- 2,400 a year: two cross rails to a compressor cabinet, one above and one below a pair of connection plates. The lower one is the same piece turned over.
- Datum: the middle of the screw row, in the plane of the plates' backs.
- The plates lie flat on the rail, held by M5 screws 7.5 and 202 to either side. The two rows are 273.5 apart.
- Rear posts: their faces lie 2 behind the datum plane, flat from 207 to 219.5 to either side.
- Above the upper row: the top cover's underside at 23. The cover's rear edge starts 2.9 behind the datum plane and needs support.
- Below the upper row: a control box lid at 10.5.
- Beside the upper rail: strips at 221.5 to either side.
- Load: allow 50 N m from a spanner on the plates' couplings, and pushing by hand. Indoor air.

Each rail bridges the two rear posts and gives the plates a flat seat with fixed threads. I cut it from 2 mm mild steel, which fills the step between plates and posts, and fold one flange. It is welded to the posts and plated with the frame.

The spanner's twist pulls along the rails, 50 / 0.2735 = 183 N each, which is little. The flange resists a push on the plates. It is 15 deep; its flat part alone has 2 × 11³ / 12 = 222 mm⁴, ten times the 22 of a flat strip 33 wide. At the top it also lies under the cover's rear edge.

The web ends 10 past the screw row, 0.5 short of the lid. It is 442 long, 0.5 off the strips; the flange is 410, to pass between the posts.

Four press nut holes lie symmetrically about the middle, so the piece can be turned over.

CAD program (build123d, mm):

```python
"""Rear rail. Carries the two plates; the lower one is turned over. Origin at the middle of its outer corner."""

from types import SimpleNamespace as Sizes
from build123d import *

X, Y, Z = Vector(1, 0, 0), Vector(0, 1, 0), Vector(0, 0, 1)
CUT = Mode.SUBTRACT
SIDES = (-1, 1)
CLINCH = {3: Sizes(hole=4.2, d=6.3, high=1.5, shank=0.9), 4: Sizes(hole=5.4, d=7.9, high=2, shank=0.9), 5: Sizes(hole=6.4, d=8.7, high=2, shank=0.9)}
SHEET = 1.5
SHEET_BEND = 1.5
FRAME_T = 2
RAIL = Sizes(half=221, flange_half=205, high=33, flange=15, nut=23)
PLATE_SCREW_X = (7.5, 202)


def on(point, axis=Z, across=None):
    """The place whose z runs along the axis, and whose x runs across."""
    axis = Vector(axis)
    return Plane(origin=Vector(point), z_dir=axis, x_dir=across or (Y if abs(axis.X) > 0.9 else X)).location


def block(x0, x1, y0, y1, z0, z1, mode=Mode.ADD):
    with Locations(((x0 + x1) / 2, (y0 + y1) / 2, (z0 + z1) / 2)):
        Box(abs(x1 - x0), abs(y1 - y0), abs(z1 - z0), mode=mode)


def drill(d, points, way, depth, mode=CUT):
    """Holes, or round stubs, from the points along any way."""
    with Locations(*[on(p, way) for p in points]):
        Cylinder(d / 2, depth, align=(Align.CENTER, Align.CENTER, Align.MIN), mode=mode)


def fold(start, end, out, up, leg, t=SHEET, radius=SHEET_BEND, ears=(0, 0)):
    """A bend of 90 degrees and its flange. start, end: where the outer faces would meet; out: away from the flat; up: along the flange; ears widen the flange past the bend."""
    start, end, knee = Vector(start), Vector(end), radius + t
    along, plane = (end - start).normalized(), Plane(origin=start, x_dir=out, z_dir=out.cross(up))
    with BuildSketch(plane) as bend:
        with Locations((-knee, knee)):
            Circle(knee)
            Circle(radius, mode=CUT)
            Rectangle(knee, knee, align=(Align.MIN, Align.MAX), mode=Mode.INTERSECT)
    extrude(bend.sketch, amount=(end - start).length, dir=along)
    near, far = start - along * ears[0] + up * knee, end + along * ears[1] + up * leg - out * t
    block(near.X, far.X, near.Y, far.Y, near.Z, far.Z)


with BuildPart() as part:
    block(-RAIL.half, RAIL.half, 0, FRAME_T, -RAIL.high, -2 * FRAME_T)
    fold((-RAIL.flange_half, 0, 0), (RAIL.flange_half, 0, 0), Z, Y, RAIL.flange, FRAME_T, FRAME_T)
    drill(CLINCH[5].hole, [(side * x, 0, -RAIL.nut) for side in SIDES for x in PLATE_SCREW_X], Y, FRAME_T)

result = part.part
```
